Upper half of a robot vacuum's centrifugal fan. The dust bin sits over it, and its owner sees the inlet whenever the bin is out. Datum: impeller axis; heights from the lower half's top face, mm.
- Impeller: Ø60, 11,000 rpm, blade tops at +9.4.
- Lower half: a plate whose raised lip runs just inside this part's wall. The lip follows R36 about (0,-3), then R42 about (0,3), then a duct along +y between x 10 and 42, flaring 12° each side from y 45.
- Screws 2.6 at (-42,-3), (40,-23.5), (48,26), (-24,31.2).
- Bin: outlet Ø34 on the axis, underside at +14.7. A foam ring between, 2.7 thick when squeezed, pushes down with 2.5 N.
- The duct ends inside a wall of radius 142.5 about (-12,-43.4).
- 2 l/s. A child's finger, 8 mm, must not reach the impeller.

The bin's underside and the squeezed foam put this part's top at +12. With a roof of 1.6 mm, the blades then run 1 mm under it, close enough to limit leakage over their tips.

It is one ABS moulding: spiral wall, roof and duct, all drafted one way so that a plain core forms the inside. Where the duct leaves, it is 32 x 10.4 mm, and 2 l/s pass at 6 m/s. From there it flares and slows the air.

The inlet is 34 mm, like the bin's outlet, and carries its own guard. Eight curved spokes, 1.2 mm wide, run from a small middle disc to the rim. Being slanted, they leave gaps of just under 7 mm with few spokes in the way of the air. The flat roof round the inlet is the seat for the foam ring.

Four low ears take the screws outside the wall.

The part in CadQuery (millimetres):

```python
"""Fan cover, about the impeller's axis. Heights are from the floor under the robot: the lower half's top face is at z = 31.6 (FAN_FLOOR)."""

import math
import cadquery as cq

THIN = 1.6
RIB = 1.2
DRAFT = 1
CLEAR_D = 2.9
BODY_R = 145
FAN_Y, FAN_TURN, FAN_Z, FAN_ROOF = 45, 15.5, 30, 42  # turned so that its duct ends in the middle of the rear
FAN_FLOOR, FAN_TOP = FAN_Z + THIN, FAN_ROOF + THIN
VOLUTE_R, VOLUTE_STEP, DUCT_X, DUCT_END = 36, 3, 10, 142.2
FLARE_Y, FLARE = 45, 12  # from here the duct widens toward the exhaust
FAN_SCREWS = ((-42, -3), (40, -23.5), (48, 26), (-24, 31.2))
INLET_D, INLET_SPOKES = 34, 8


def tan(degrees):
    return math.tan(math.radians(degrees))


def polar(r, degrees):
    return r * math.cos(math.radians(degrees)), r * math.sin(math.radians(degrees))


def volute(top, grow=0):
    """A spiral of two arcs round the impeller, and the duct that leaves it along +y, from the floor up to top."""
    small, large = VOLUTE_R + grow, VOLUTE_R + 2 * VOLUTE_STEP + grow
    duct_x = DUCT_X - grow
    wider = (BODY_R - FLARE_Y) * tan(FLARE)
    # the tongue between spiral and duct is rounded: the centre of its arc, and where the arc meets the spiral
    r = 2.6 - grow
    x, y = duct_x - r, math.sqrt((small + r) ** 2 - (duct_x - r) ** 2) - VOLUTE_STEP
    share = small / (small + r)
    tongue = (x * share, (y + VOLUTE_STEP) * share - VOLUTE_STEP)
    mid_x, mid_y = polar(large, -45)
    return (
        cq.Workplane("XY", origin=(0, 0, FAN_FLOOR))
        .moveTo(*tongue)
        .threePointArc((-small, -VOLUTE_STEP), (0, -VOLUTE_STEP - small))
        .threePointArc((mid_x, mid_y + VOLUTE_STEP), (large, VOLUTE_STEP))
        .lineTo(large, FLARE_Y)
        .lineTo(large + wider, BODY_R)
        .lineTo(duct_x - wider, BODY_R)
        .lineTo(duct_x, FLARE_Y)
        .lineTo(duct_x, y)
        .tangentArcPoint(tongue, relative=False)
        .close()
        .extrude(top - FAN_FLOOR, taper=DRAFT)
    )


def within_shell():
    """Trims the duct to the shell's wall."""
    return (
        cq.Workplane("XY", origin=(*polar(FAN_Y, -90 - FAN_TURN), FAN_FLOOR))
        .circle(DUCT_END)
        .extrude(FAN_TOP - FAN_FLOOR, taper=DRAFT)
    )


def fan_ears():
    ears = cq.Workplane("XY", origin=(0, 0, FAN_FLOOR))
    for x, y in FAN_SCREWS:
        cx, cy = 0.93 * x, 0.93 * y if y < 20 or x < 0 else y
        length = 2 * math.hypot(x - cx, y - cy) + 7.4
        angle = math.degrees(math.atan2(y - cy, x - cx))
        ears = ears.moveTo(cx, cy).slot2D(length, 7.4, angle)
    return ears.extrude(THIN)


def inlet():
    """The inlet, with a swirl of spokes that keeps fingers out."""
    roof = cq.Workplane("XY", origin=(0, 0, FAN_ROOF))
    opening = roof.circle(INLET_D / 2).circle(4.5).extrude(THIN)
    for k in range(INLET_SPOKES):
        a = 360 * k / INLET_SPOKES
        spoke = (
            cq.Workplane("XY", origin=(0, 0, FAN_ROOF))
            .moveTo(*polar(3.5, a))
            .threePointArc(polar(11, a + 22), polar(INLET_D / 2 + 1, a + 50))
            .wire()
            .offset2D(RIB / 2)
            .extrude(THIN)
        )
        opening = opening.cut(spoke)
    return opening


screw_holes = (
    cq.Workplane("XY", origin=(0, 0, FAN_FLOOR))
    .pushPoints(FAN_SCREWS)
    .circle(CLEAR_D / 2)
    .extrude(THIN)
)

cover = (
    volute(FAN_TOP, THIN)
    .union(fan_ears())
    .cut(volute(FAN_ROOF))
    .intersect(within_shell())
    .cut(inlet())
    .cut(screw_holes)
)

result = cover
```
